- Inner race for one ball row in a safety clutch; it also hands the clutch's spring thrust to a retaining ring.
- Datum: the face away from the balls, z = 0, which rests on a shim of 78 outside and 72.3 bore.
- Journal: 72.02 mm. It turns under a belt pull of 5 kN that keeps its direction, so the ring must not creep.
- Forty balls of 6 mm on a 79 mm circle, centres at z = 11.1, contact at 45°.
- Thrust up to 10.4 kN.
- Surrounding bore: 85.1 mm, turning relative to the ring after an overload. Dust should be kept from the balls.
- Grease lubricated, indoors; 400 needed each year.

Each ball brings 10,400 / (40 × sin 45°) = 368 N from thrust alone, on a small contact. That calls for bearing steel: 100Cr6 tube, turned, hardened through to 60 HRC and ground.

The bore is 72.00 mm, so it presses 0.02 mm tight on the journal and cannot creep under the turning load. A 0.3 mm chamfer at the ball end leads it on.

The raceway has a 3.2 mm radius, slightly more than the ball's 3 mm. Its lip continues 1.8 mm beyond the 8 mm wide body. This covers the 45° contact but stops before the arc would thin the lip to a knife edge.

At 84.8 mm the outside leaves a gap of about 0.16 mm to the surrounding bore, a narrow path for dirt without rubbing.

CAD program (FreeCAD, mm):

```python
"""Race ring. Carries the outer ball row, and hands the springs' thrust to the circlip."""

import FreeCAD as App
import Part
from FreeCAD import Vector
from math import cos, radians, sin, sqrt

BREAK, FINE_BREAK = 0.5, 0.3  # chamfers of turned edges
ROW_BALL_D = 6
ROW_CIRCLE = 79
RACE_R = 3.2
RACE_SPAN = RACE_R - (RACE_R - ROW_BALL_D / 2) * cos(radians(45))  # from a ball's centre to a raceway's walls
INNER_RACE_D = ROW_CIRCLE - 2 * RACE_SPAN
RACE_RING_D, RACE_RING_W, RACE_LIP = 84.8, 8, 1.8
END_D = 72


def corner(d, z):
    """A point of a turned piece's half section, given as (diameter, z)."""
    return Vector(d / 2, 0, z)


# the raceway's arc, from the lip's top down to the ring's face
race_centre = corner(INNER_RACE_D + 2 * RACE_R, RACE_RING_W + RACE_R)
race_top = race_centre + Vector(-sqrt(RACE_R**2 - (RACE_R - RACE_LIP)**2), 0, RACE_LIP - RACE_R)
race_middle = race_centre + Vector(-RACE_R * cos(radians(45)), 0, -RACE_R * sin(radians(45)))
race_bottom = race_centre + Vector(0, 0, -RACE_R)

outline = Part.makePolygon([
    race_bottom,
    corner(RACE_RING_D - 2 * BREAK, RACE_RING_W),
    corner(RACE_RING_D, RACE_RING_W - BREAK),
    corner(RACE_RING_D, BREAK),
    corner(RACE_RING_D - 2 * BREAK, 0),
    corner(END_D, 0),
    corner(END_D, RACE_RING_W + RACE_LIP - FINE_BREAK),
    corner(END_D + 2 * FINE_BREAK, RACE_RING_W + RACE_LIP),
    race_top,
])
raceway = Part.Arc(race_top, race_middle, race_bottom).toShape()

section = Part.Face(Part.Wire(outline.Edges + [raceway]))
ring = section.revolve(Vector(0, 0, 0), Vector(0, 0, 1), 360)

result = ring
Part.show(result)
```
